- Houses the small circuit board that gathers a driving robot's sensor signals, on the inner face of a post.
- Datum: middle of the box's back, on the post's face; x forward, y up, z away from the post.
- Post: 50 mm wide, from x = −9 to 41, with M5 threads at x = 16, y = ±30.
- Board: 60 × 96 × 1.6 mm, upright, centred, on 6 mm spacers, with M3 holes 50 × 86 mm apart.
- Front side: an M20 × 1 socket with a 27 mm flange at y = 30, and an M16 × 1.5 cable gland at y = −33.
- Rear side: two M12 × 1.5 glands at y = ±33.
- A flat lid, 4.76 mm thick, closes the open side with M4 screws at x = ±33.5, y = ±56. The front two pass through the lid. The rear two come from the back into threads in the lid, as the steering motor stands 10 mm in front of the upper one.
- Van cabin, with dust, shoes and pulled cables. 5 a year.

Five boxes pay for no mould, and the ports need real threads, so the box is milled from a 6061 block, 80 × 125 × 45 mm, and painted. Walls of 4.5 mm give the M16 and M12 glands three turns each, enough to tap straight into the wall. The 5 mm floor takes the board's M3 threads and the two screws to the post.

The ports sit 29 mm above the back. The M20 hole then starts at 19 mm, and the board's face is at 12.6 mm, so 6.4 mm stays free for wires. Corner posts 13 mm square carry the lid's screws and leave 99 mm between them for the 96 mm board. The front pair of posts is tapped. The rear pair is drilled through, with screw heads sunk in the back. The pocket's corners are rounded for the cutter.

CAD program (build123d, mm):

```python
"""Junction box."""

from functools import cache
from build123d import *

PITCH = {3: 0.5, 4: 0.7, 5: 0.8, 6: 1, 8: 1.25, 10: 1.5, 12: 1.75}
CLEAR = {3: 3.4, 4: 4.5, 5: 5.5, 6: 6.6, 8: 9, 10: 11, 12: 13}
CAP_HEAD = {3: 5.5, 4: 7, 5: 8.5, 6: 10, 8: 13, 10: 16, 12: 18}
BOX_W, BOX_L, BOX_H, BOX_WALL, BOX_FLOOR, BOX_AT = 80, 125, 45, 4.5, 5, (16, 97.5)
BOX_CORNER, BOX_SEAM, BOX_SCREW_Y, BOX_PORT_Z = (33.5, 56), (-50, 0.8, 0.4), 30, 29
BOX_LID_SCREWS, BOX_REAR_SCREWS = ([(x, side * BOX_CORNER[1]) for side in (-1, 1)] for x in (BOX_CORNER[0], -BOX_CORNER[0]))  # the lid's front pair, then its rear pair
BOX_SOCKET_Y, BOX_GLAND_Y, BOX_POST, BOX_SCREW_SUNK = 30, 33, 13, 9.5
BOARD_HOLES = (50, 86)
CUT = Mode.SUBTRACT
UP = (0, 0, 1)
DOWN = (0, 0, -1)
EAST = (1, 0, 0)
WEST = (-1, 0, 0)


def facing(point, way=UP, x=None):
    """A place whose z points along way."""
    return Location(Plane(point, x_dir=x, z_dir=way))


def grid(across, along, z=0):
    return [(i * across / 2, j * along / 2, z) for i in (-1, 1) for j in (-1, 1)]


def rod(d, z0, z1, mode=Mode.ADD):
    with Locations((0, 0, (z0 + z1) / 2)):
        Cylinder(d / 2, abs(z1 - z0), mode=mode)


def block(xs, ys, zs, mode=Mode.ADD):
    with Locations(tuple(sum(span) / 2 for span in (xs, ys, zs))):
        Box(*(abs(b - a) for a, b in (xs, ys, zs)), mode=mode)


def about(size):
    return -size / 2, size / 2


def holes(places, d, deep, way=UP):
    with Locations(*(facing(p, way) for p in places)):
        rod(d, 0, -deep, CUT)


def tapped(places, m, deep, way=UP):
    """Blind threads, drilled three pitches deeper."""
    holes(places, m, deep, way)
    holes(places, round(m - PITCH[m], 1), deep + 3 * PITCH[m], way)


@cache
def make_junction_box():
    with BuildPart() as box:
        with BuildSketch():
            RectangleRounded(BOX_W, BOX_L, 4)
        extrude(amount=BOX_H)
        with BuildSketch(Plane.XY.offset(BOX_FLOOR)) as room:
            Rectangle(BOX_W - 2 * BOX_WALL, BOX_L - 2 * BOX_WALL)
            with GridLocations(BOX_W, BOX_L, 2, 2):
                Rectangle(2 * BOX_POST, 2 * BOX_POST, mode=CUT)
            fillet(room.vertices().filter_by(lambda v: abs(v.X) < BOX_W / 2 - 5 and abs(v.Y) < BOX_L / 2 - 5), 2)
            fillet(room.vertices().filter_by(lambda v: abs(v.X) > BOX_W / 2 - 5 or abs(v.Y) > BOX_L / 2 - 5), 6)
        extrude(amount=BOX_H, mode=CUT)
        tapped([(x, y, BOX_H) for x, y in BOX_LID_SCREWS], 4, 10)
        holes(BOX_REAR_SCREWS, 4.8, BOX_H, DOWN)
        holes(BOX_REAR_SCREWS, CAP_HEAD[4] + 1, BOX_SCREW_SUNK, DOWN)
        block(about(BOX_W), [BOX_SEAM[0] + y for y in about(BOX_SEAM[1])], (0, BOX_SEAM[2]), CUT)
        holes(grid(*BOARD_HOLES, BOX_FLOOR), 3, BOX_FLOOR)
        holes([(BOX_AT[0], side * BOX_SCREW_Y, BOX_FLOOR) for side in (-1, 1)], CLEAR[5], BOX_FLOOR)
        holes([(BOX_W / 2, BOX_SOCKET_Y, BOX_PORT_Z)], 20, BOX_WALL + 1, EAST)
        holes([(BOX_W / 2, -BOX_GLAND_Y, BOX_PORT_Z)], 16, BOX_WALL + 1, EAST)
        holes([(-BOX_W / 2, y, BOX_PORT_Z) for y in about(2 * BOX_GLAND_Y)], 12, BOX_WALL + 1, WEST)
    return box.part


result = make_junction_box()
```
